Nine ready-wound coils are pushed from outside onto the teeth of a servo motor's inner stator, and a heated yoke is then shrunk over them. The sheet for that inner stator surrounds a 29 mm rotor at 6000 rpm, and must end in teeth that enter yoke pockets 5.26 mm wide with floors at radius 22.785 mm, gripped by 0.03 mm on the diameter. Each tooth carries 7.2 µWb per millimetre of stack at 300 Hz, the slots end outside at radius 21.5 mm, and 2,000,000 sheets are needed a year.

Coils that come from outside need teeth with straight sides and no heads at their tips, so all nine must be joined at the bore. Thin bridges do this, 0.5 mm thick and 1.8 mm wide. They short some flux from tooth to tooth, but saturate: at 2 T each passes only 1 µWb per millimetre.

The teeth are 5.2 mm wide, which gives 7.2 / 5.2 / 0.96 = 1.45 T and slides into the pockets with 0.03 mm a side. Their tips at radius 22.8 mm give the grip. The 30 mm bore leaves a 0.5 mm running gap.

The sheet is 0.5 mm electrical steel M400-50A with bonding varnish, to limit the loss at 300 Hz. A progressive die pierces the bore first and pilots on it, so the teeth stay true to the gap.

The model, in FreeCAD:

```python
"""Star lamination."""

import math
import FreeCAD as App
import Part
from FreeCAD import Vector

SHEET = 0.5
SLOTS = 9
BORE_D, BRIDGE, BRIDGE_W = 30, 0.5, 1.8
SHOE_R = 16.05
TOOTH_R = 22.8
TOOTH_W = 5.2


def polar(radius, angle):
    return radius * math.cos(math.radians(angle)), radius * math.sin(math.radians(angle))


def turned(points, angle):
    """Points (x, y, ...) turned about the axis."""
    c, s = polar(1, angle)
    return [(x * c - y * s, x * s + y * c, *rest) for x, y, *rest in points]


def around(points, count):
    """Points repeated evenly round the axis."""
    return [p for k in range(count) for p in turned(points, 360 * k / count)]


def star_corners():
    """Nine teeth, whose shoes are joined by thin bridges."""
    w, root = TOOTH_W / 2, BORE_D / 2 + BRIDGE
    shoe = SHOE_R * math.tan(math.pi / SLOTS) - BRIDGE_W / 2 / math.cos(math.pi / SLOTS)
    bridge = turned([(BRIDGE_W / 2, root, 0.3), (-BRIDGE_W / 2, root, 0.3)], 180 / SLOTS)
    tooth = [(shoe, SHOE_R, 0.3), (w, SHOE_R, 0.1), (w, TOOTH_R, 0.3), (-w, TOOTH_R, 0.3), (-w, SHOE_R, 0.1), (-shoe, SHOE_R, 0.3)]
    return around(tooth + bridge, SLOTS)


def outline(corners):
    points = [Vector(x, y, 0) for x, y, _ in corners]
    arcs = []
    for i, (_, _, radius) in enumerate(corners):
        corner = points[i]
        back = (points[i - 1] - corner).normalize()
        ahead = (points[(i + 1) % len(points)] - corner).normalize()
        half = back.getAngle(ahead) / 2
        reach = radius / math.tan(half)
        middle = (back + ahead).normalize() * (radius / math.sin(half) - radius)
        arcs.append((corner + back * reach, corner + middle, corner + ahead * reach))

    edges = []
    for i, (start, middle, end) in enumerate(arcs):
        edges.append(Part.LineSegment(arcs[i - 1][2], start).toShape())
        edges.append(Part.Arc(start, middle, end).toShape())
    return Part.Face(Part.Wire(edges))


sheet = outline(star_corners()).extrude(Vector(0, 0, SHEET))
bore = Part.makeCylinder(BORE_D / 2, SHEET + 2, Vector(0, 0, -1))

result = sheet.cut(bore)
Part.show(result)
```
